One arm of an overhead fork carries a hook, a load cell and the cell's plug. Take the hook's upright axis as datum.

An M8 eye bolt hangs through the arm on this axis, in a plastic bush of 12.1 mm outside that is pressed in. The bush also passes the 4 mm floor of a stirrup, 36 mm long and 40 mm wide, which is welded on top and holds the cell. The cell's socket screws into the arm's top 33 mm behind the axis; its thread is M10 × 1, 7 mm long. From there a 4 mm cable must run back inside the arm.

At 282 mm behind the axis, the centreline meets a corner piece that turns inward by 45°, to the right as seen from behind, cut from your section. In front, a cover leaves room up to 42 mm. The hook may take 1,320 N. One arm per machine, 300 a year.

The arm is a plain cantilever with a cable inside, which calls for tube. 40 × 40 × 4 mm in S355 matches the stirrup's width, so the two weld together with flush sides. At the corner joint, 1,320 N × 282 mm = 372 N m gives 63 MPa, and the arm's own bending lowers the hook by about 0.4 mm; the rest of the fork adds to that.

It is sawn 323 mm long on its centreline, 331 mm on its outer side, with a 22.5° mitre at the corner and a square end 41 mm past the hook.

The 12 mm hole for the bush passes both walls. It is drilled and reamed after the stirrup is welded on, because the bush must run straight through both pieces and welding would pull separate holes out of line. The M10 × 1 thread is cut in the top wall only, also after welding: 4 mm gives it four turns, enough for a socket that carries no load. Both holes lie near the hook, where there is little bending.

The part in OpenSCAD (millimetres):

```openscad
// Near arm. The origin is on its centreline at the corner joint; x runs forward, with the hook's axis at x = 282, y points outward and z up.

$fn = 96;

MITRE = 22.5;
FORK = 40;
FORK_R = 5;
FORK_X = 126;
FORK_CORNER = 68;
FORK_WALL = 4;
HOOK_X = -224;
COVER_R = 44;
COVER_T = 2;
COVER_PLAY = 1;  // round the arm
ARM_HOLE_D = 12;
ARM_LEAD_X = 33;
SOCKET_THREAD = 10;  // the cell's socket is screwed into the arm, under the cover
ARM_END = HOOK_X - COVER_R + COVER_T + COVER_PLAY;
ARM_L = FORK_X - FORK_CORNER - ARM_END;
ARM_HOOK = FORK_X - FORK_CORNER - HOOK_X;
eps = 0.01;

module rounded_square(size, r) {
    offset(r) square(size - 2 * r, center = true);
}

module section() {
    difference() {
        rounded_square(FORK, FORK_R);
        rounded_square(FORK - 2 * FORK_WALL, FORK_R - FORK_WALL);
    }
}

// Hollow section along x from 0, with its mitre at the start.
module tube() {
    intersection() {
        translate([-FORK, 0, 0])
            rotate([90, 0, 90])
                linear_extrude(ARM_L + FORK) section();
        linear_extrude(2 * FORK, center = true)
            polygon([
                [FORK * tan(MITRE), -FORK],
                [ARM_L + 1, -FORK],
                [ARM_L + 1, FORK],
                [-FORK * tan(MITRE), FORK]
            ]);
    }
}

difference() {
    tube();

    // Holes that are drilled after welding.
    translate([ARM_HOOK, 0, 0])
        cylinder(d = ARM_HOLE_D, h = FORK + 2 * eps, center = true);
    translate([ARM_HOOK - ARM_LEAD_X, 0, FORK / 2 - FORK_WALL - eps])
        cylinder(d = SOCKET_THREAD, h = FORK_WALL + 2 * eps);
}
```
